A hand lever turns a picture drum by a quarter turn per stroke, through a pawl. We need the wheel that the pawl drives, which also carries this end of the drum. Distances run along the axis from the drum's middle.

- Drum: two half shells close round the part; their end wall lies from 25.5 to 27. At rest their seam stands 45° off upright.
- Bearing: a fixed web from 28.0 to 29.2, bored 10.3. It is split through the bore, and its halves close round the part.
- Pawl: its head works from 29.9 to 33.0, with its tip 5.95 from the axis when engaged; its arm circles at radius 7.7. The stroke is 110°, anticlockwise as seen from the drum, and starts with the pawl's driving face straight below the axis. The drum should go slightly past 90°.
- Pawl carrier: a spigot, 7 across, reaches in from 33.5 to 31.9 and must be centred here.
- A screw with a 4.4 head and its driver pass along the axis.

If the drum is held, the lever may put 0.34 N m on one tooth. It runs dry. 150,000 a year.

Journal, teeth and drive to the drum fit on one axis, so one piece does all three. Acetal runs dry in a plastic bearing, and injection moulding forms the teeth directly.

There are four teeth, one per quarter turn, rising from radius 5.7 to 7, inside the pawl's arm. The pawl takes up 16° of slack, drives 90° and then 4° more. It bears on 1.05 × 3.1 mm of a tooth: 0.34 N m at 6.5 mm is 52 N, or 16 MPa.

The journal is 10 across, with 0.15 of play a side. Next to it a square, 7.1 across flats, takes the torque into the drum's wall, and a head 11.4 across behind the wall keeps the drum on.

A 5 mm bore passes the screw and its driver, with a funnel where they enter. At the toothed end a recess of 7.3, with a lead-in at its floor, centres the carrier's spigot.

CAD program (CadQuery, mm):

```python
"""Ratchet. A tooth for each face; the pawl takes up its slack, then turns the drum by one face.

The origin is the drum's middle and Z is up. The part lies on the -X side, so a distance of 27 is x = -27."""

import math
import cadquery as cq

THIN = 1.5  # wall of the drum
DRAFT = 0.8
PLAY = 0.15  # a side, in moulded bearings and guides
WELL_D = 5.0
LEVER_SWING = 110
DRUM_X = 27
JOURNAL_D = 10
WHEEL_X = (29.7, 33.1)  # the toothed wheel's two ends
SPIGOT_D, SPIGOT_L = 7, 1.6  # centres the pawl carrier in the ratchet
RATCHET_R, RATCHET_ROOT_R, RATCHET_KEY = 7, 5.7, 5
FACES = 4
PAWL_ANGLE = 270
OVERTRAVEL = 4


def polar(radius, angle):
    return radius * math.cos(math.radians(angle)), radius * math.sin(math.radians(angle))


def rod(start, end, d, draft=DRAFT):
    """A round core pin along X, d across at its start, widening by its draft toward its end."""
    length = abs(end - start)
    way = cq.Vector(math.copysign(1, end - start), 0, 0)
    return cq.Workplane(
        obj=cq.Solid.makeCone(d / 2, d / 2 + length * math.tan(math.radians(draft)), length, cq.Vector(start, 0, 0), way)
    )


def drum_stub(wheel):
    """This wheel with one of the drum's journals, and a square with a head that the drum's halves close round."""
    key_x = -DRUM_X - 0.05
    head_x = -DRUM_X + THIN + 0.15
    key_side = RATCHET_KEY * math.sqrt(2)

    journal = cq.Workplane("YZ", origin=(-WHEEL_X[0], 0, 0)).circle(JOURNAL_D / 2).extrude(WHEEL_X[0] + key_x)
    key = cq.Workplane("YZ", origin=(key_x, 0, 0)).rect(key_side, key_side).extrude(THIN + 0.2)
    head = cq.Workplane("YZ", origin=(head_x, 0, 0)).circle((JOURNAL_D + 1.4) / 2).extrude(THIN)

    # the way for the lever's screw and its driver, with a funnel at each end
    well = rod(-DRUM_X + 5, -WHEEL_X[1] - 1, WELL_D)
    mouth = head_x + THIN
    funnel = rod(mouth - 1.1, mouth + 0.1, WELL_D - 0.2, 45)
    socket = (
        cq.Workplane("YZ", origin=(-WHEEL_X[1] - 1, 0, 0))
        .circle(SPIGOT_D / 2 + PLAY)
        .extrude(SPIGOT_L + 2)
        .faces(">X")
        .edges()
        .chamfer(1.2)
    )

    return wheel.union(journal).union(key).union(head).cut(well).cut(funnel).cut(socket)


first = PAWL_ANGLE + LEVER_SWING - 360 / FACES - OVERTRAVEL
teeth = cq.Workplane("YZ", origin=(-WHEEL_X[1], 0, 0)).moveTo(*polar(RATCHET_ROOT_R, first))
for a in (first + k * 360 / FACES for k in range(FACES)):
    teeth = (
        teeth.lineTo(*polar(RATCHET_R, a))
        .threePointArc(polar(RATCHET_R - 0.45, a + 26), polar(RATCHET_ROOT_R, a + 52))
        .threePointArc(polar(RATCHET_ROOT_R, a + 70), polar(RATCHET_ROOT_R, a + 360 / FACES))
    )

result = drum_stub(teeth.close().extrude(WHEEL_X[1] - WHEEL_X[0]))
```
